Between the upper and lower panels of a tall cupboard door, a cross member ties the two stiles together. The door is 30 mm thick, and someone leaning on its free edge racks it with 122 N·m. Across, measure from midway between the stiles; upwards, from the lower panel's visible top corner at the left. Shoulders stand at ±190 mm. Both stiles have mortises 8 mm wide and 25 mm deep, 13 mm behind the face, with the centres of their round ends at heights 32–58, 79–149 and 170–196. Each stile also has two 8 mm peg holes right through it, 11 mm beyond the shoulder (at ±201 mm), at heights 94 and 134. Their 24 mm wide mouldings end at ±166 mm: at heights 0 and 260.5 on the left, and −30.5 and 230 on the right. Each panel has a 7.5 mm thick edge that must be held without glue. Both visible edges are to be scrolled, in keeping with each other. Expect 1.1% of seasonal movement across the grain, and 40 pieces a year.

The mitre heights suggest the answer to the scrolls: the upper edge is the lower one given a half turn, so one curve serves both. Each scroll reaches 56 mm into the rail, but at opposite sides of the middle. The rail therefore keeps about 180 mm of depth at its narrowest, ample against racking.

I make it from pine, routed on both faces. The three tenons span 164 mm, which would move 1.8 mm if it were all glued. Only the 70 mm tenon in the middle is glued, with two pegs, and it moves 0.8 mm. The 26 mm stubs above and below stay dry and keep the faces level.

A moulding 24 mm wide follows each scroll and is mitred at the stiles. Inside corners keep a 3.5 mm radius. Grooves 8 mm wide hold the panels with 0.5 mm of play in thickness, so these can slide as they swell.

CAD program (CadQuery, mm):

```python
"""Right middle rail."""

from math import copysign, cos, radians, sin, sqrt
import cadquery as cq

THICK = 30
FIT = 0.2
SIGHT, BAND = 166, 24  # half the visible width of the panels, width of their moulding
SHOULDER = SIGHT + BAND
LOWER, UPPER = (352, 838), (1068, 1575)  # heights at which each panel's two borders start
GROOVE = 12
GROOVE_FRONT = 13
CORNER_R = 3.5  # inside corners of routed outlines
SCROLL = [15, (0, 80), (68, -145), (58, 100), (0, -85), 17, (0, 100), (38, -96), (44, 46)]
SCROLL_GROOVE = [19, (15, 66), (80, -131), (46, 75), 57, (50, -56), (32, 46)]
PANEL_MOULD = [("flat", 5), ("round", 4), ("flat", 5), ("cove", 3), ("flat", 7), ("step", 2)]
MORTISE = 8
TENON = 24
PEG_D, PEG_IN, PEG_PITCH = 8, 11, 40
GLUED, STUB = 70, 26  # no glued tenon is wider; further out a wide rail has dry stubs, which keep the faces flush and let it move
TENONS = [(870, 870 + STUB), (917, 917 + GLUED), (1008, 1008 + STUB)]
LEVEL = LOWER[1]
MIDDLE = (UPPER[0] - LEVEL) / 2  # half way between the rail's two borders


def direction(angle):
    return cq.Vector(cos(radians(angle)), sin(radians(angle)), 0)


def trace(start, moves, end_x):
    """The edges of a curve that sets out along +x and runs on straight to end_x."""
    point, heading, edges = cq.Vector(*start), 0, []
    for move in moves:
        radius, turn = move if isinstance(move, tuple) else (None, 0)
        if radius is None:
            end = point + direction(heading) * move
            edges.append(cq.Edge.makeLine(point, end))
            point = end
        elif radius:
            chord = 2 * radius * sin(radians(abs(turn) / 2))
            end = point + direction(heading + turn / 2) * chord
            edges.append(cq.Edge.makeTangentArc(point, direction(heading), end))
            point = end
        heading += turn
    return [*edges, cq.Edge.makeLine(point, cq.Vector(end_x, point.y, 0))]


def area(edges, *points):
    """A closed outline: a curve, and the points that lead back to its start."""
    stops = [edges[-1].endPoint(), *[cq.Vector(*p) for p in points], edges[0].startPoint()]
    sides = [cq.Edge.makeLine(a, b) for a, b in zip(stops, stops[1:])]
    return cq.Workplane(obj=cq.Wire.assembleEdges([*edges, *sides])).toPending()


def inside_corners(path):
    """(point, way in, way out) where the path turns away from the wood, which lies to its left."""
    corners = []
    for a, b in zip(path, path[1:]):
        way_in, way_out = a.tangentAt(1), b.tangentAt(0)
        if way_in.cross(way_out).z < -0.1:
            corners.append((a.endPoint(), way_in, way_out))
    return corners


def across(point, way):
    """The section of the moulding's cutter; x is the distance from the edge, y the height."""
    x, y = 0, -sum(size for kind, size in PANEL_MOULD if kind != "flat")
    bottom = y
    section = cq.Workplane(cq.Plane(point, cq.Vector(-way.y, way.x, 0), way)).moveTo(x, y)
    for kind, size in PANEL_MOULD:
        end = (x + size * (kind != "step"), y + size * (kind != "flat"))
        far = size * sqrt(0.5)
        near = size - far
        if kind == "round":
            section = section.threePointArc((x + near, y + far), end)
        elif kind == "cove":
            section = section.threePointArc((x + far, y + near), end)
        else:
            section = section.lineTo(*end)
        x, y = end
    return section.lineTo(x, 1).lineTo(-5, 1).lineTo(-5, bottom).close()


def cut_moulding(body, path):
    """Runs the moulding along the path, and mitres its inside corners."""
    for edge in path:
        body = body.cut(across(edge.startPoint(), edge.tangentAt(0)).sweep(cq.Workplane(obj=edge)))
    for point, way_in, way_out in inside_corners(path):
        mitre = across(point, way_in).extrude(2 * BAND).intersect(across(point, way_out).extrude(-2 * BAND))
        body = body.cut(mitre)
    return body


def half_rail():
    """The rail from its lower border to the middle."""
    edges = trace((-SIGHT, 0), SCROLL, SIGHT)
    left = edges[0].startPoint() + cq.Vector(-BAND, BAND, 0)
    right = edges[-1].endPoint() + cq.Vector(BAND, BAND, 0)
    half = area(edges, right.toTuple(), (SHOULDER, MIDDLE), (-SHOULDER, MIDDLE), left.toTuple()).extrude(-THICK)

    notches = [point for point, _, _ in inside_corners(edges)]
    corners = [
        half.edges("|Z").edges(cq.selectors.NearestToPointSelector((p.x, p.y, -THICK / 2))).val()
        for p in [left, right, *notches]
    ]
    half = half.newObject(corners).fillet(CORNER_R)

    half = cut_moulding(half, trace((-SHOULDER, 0), [SCROLL[0] + BAND, *SCROLL[1:]], SHOULDER))

    floor = trace((-SHOULDER, GROOVE), SCROLL_GROOVE, SHOULDER)
    groove = area(floor, (SHOULDER, -2 * BAND), (-SHOULDER, -2 * BAND)).extrude(-MORTISE)
    return half.cut(groove.translate((0, 0, -GROOVE_FRONT)))


def pegs(spans):
    """Heights of the pegs: two in a glued tenon, none in a stub."""
    return [(a + b) / 2 + k * PEG_PITCH / 2 for a, b in spans if b - a > STUB for k in (-1, 1)]


def add_tenons(body, x, spans):
    """Tenons that stand out from the shoulder at x."""
    out = copysign(1, x)
    tenons = cq.Workplane(origin=(0, 0, -GROOVE_FRONT - FIT / 2))
    for a, b in spans:
        low, high = a - LEVEL, b - LEVEL
        tenons = (
            tenons.moveTo(x, low)
            .threePointArc((x + out * CORNER_R, low + CORNER_R), (x + out * 2 * CORNER_R, low))  # reliefs for the cutter
            .lineTo(x + out * TENON, low)
            .lineTo(x + out * TENON, high)
            .lineTo(x + out * 2 * CORNER_R, high)
            .threePointArc((x + out * CORNER_R, high - CORNER_R), (x, high))
            .close()
        )
    tenons = tenons.extrude(FIT - MORTISE)
    holes = (
        cq.Workplane()
        .pushPoints([(x + out * PEG_IN, y - LEVEL) for y in pegs(spans)])
        .circle(PEG_D / 2)
        .extrude(-THICK)
    )
    return body.union(tenons.cut(holes))


half = half_rail()
rail = half.union(half.rotate((0, MIDDLE, 0), (0, MIDDLE, 1), 180))
rail = add_tenons(rail, -SHOULDER, TENONS)
rail = add_tenons(rail, SHOULDER, TENONS)

result = rail
```
